Cover for the battery hatch in the flank of a pallet truck, one on each side, 400 a year. It keeps hands and dirt out and carries nothing, since the battery has its own stops. The left one comes off at each battery change.

The hatch is 215 mm wide in a flat 10 mm plate. Take its lower front corner as datum. The plate has M6 threads 7.5 mm outside each upright edge of the hatch, at heights of 40, 290 and 540. A hinged lid, 2.5 mm off the plate, covers the hatch from 575 up and must swing freely. In front it leaves a gap, 34 mm wide at 575 and 17 at the hatch's top, at 645. In front, the foot of an upright ends 15 mm from the hatch. Drivers brush past the flank.

A flat sheet does it, but for the gap in front of the lid, which a second one closes. It lies on the plate along both sides and below, and six screws hold it, so it needs no folds for stiffness. I use 2 mm DC01, laser-cut and powder-coated.

It is 243 wide, 14 mm over the hatch on each side. That leaves 1 mm to the upright's foot and 6.5 mm of sheet outside the screws' middle. It starts 6 below the hatch and ends at 570, which leaves 5 mm under the lid.

Alone it doesn't keep hands out: fingers get in through the gap in front of the lid, up to 34 mm wide. So a second 2 mm sheet is spot-welded to the middle of its inner face, 211 wide, from 540 to 640, with 12 mm corners. It overlaps the first by 30 mm and stands inside the hatch, 2 mm clear on each side, 5 mm below the hatch's top and 2.5 mm behind the lid, which is opened before the cover comes off.

The holes are 6.6 mm, to forgive the threads' places. The 8 mm corners and broken edges are for the people who handle it and walk past it.

The outline is the same about its upright middle line, so one piece serves both flanks.

The model, in build123d:

```python
"""Battery door, drawn flat: x runs to the rear, y up, z outward. The hatch's lower front corner lies at (185, 90)."""

from build123d import *

BULK_T = 15
BULK_Y = 170
REAR_Y = 400
SHEET = 2
DOOR_Y, DOOR_Z = (171, 414), (84, 660)
INSET_Y, INSET_Z, INSET_R = (187, 398), (630, 730), 12  # the second sheet, inside the hatch and behind the lid
DOOR_SCREWS = [(y, z) for y in (BULK_Y + BULK_T / 2, REAR_Y + BULK_T / 2) for z in (130, 380, 630)]
CLEAR = {3: 3.4, 4: 4.5, 5: 5.5, 6: 6.6, 8: 9, 10: 11, 12: 13.5, 16: 17.5}


def outline(*points, plane=Plane.XY):
    """A sketch through (u, v) or (u, v, corner radius)."""
    with BuildSketch(plane) as sketch:
        Polygon(*[p[:2] for p in points], align=None)
        for u, v, radius in (p for p in points if len(p) > 2):
            fillet(sketch.vertices().sort_by_distance((u, v, 0))[0], radius)
    return sketch.sketch


def rectangle(u, v, radius=0, plane=Plane.XY):
    """A sketch between two limits each way."""
    return outline(*[(a, b, radius) if radius else (a, b) for a, b in ((u[0], v[0]), (u[1], v[0]), (u[1], v[1]), (u[0], v[1]))], plane=plane)


def along(axis, height, u, v):
    """A place on a line parallel to an axis; u and v are the two other coordinates, in the order x, y, z."""
    return {"x": Location((height, u, v), (0, 90, 0)), "y": Location((u, height, v), (-90, 0, 0)), "z": Location((u, v, height))}[axis]


def bosses(d, reach, points=((0, 0),), axis="z", mode=Mode.ADD):
    with Locations(*[along(axis, sum(reach) / 2, u, v) for u, v in points]):
        Cylinder(d / 2, abs(reach[1] - reach[0]), mode=mode)


def holes(d, reach, points=((0, 0),), axis="z"):
    bosses(d, reach, points, axis, Mode.SUBTRACT)


with BuildPart() as door:
    extrude(rectangle(DOOR_Y, DOOR_Z, 8), SHEET)
    extrude(rectangle(INSET_Y, INSET_Z, INSET_R), -SHEET)  # spot-welded where the two overlap
    holes(CLEAR[6], (0, SHEET), DOOR_SCREWS)

result = door.part
```
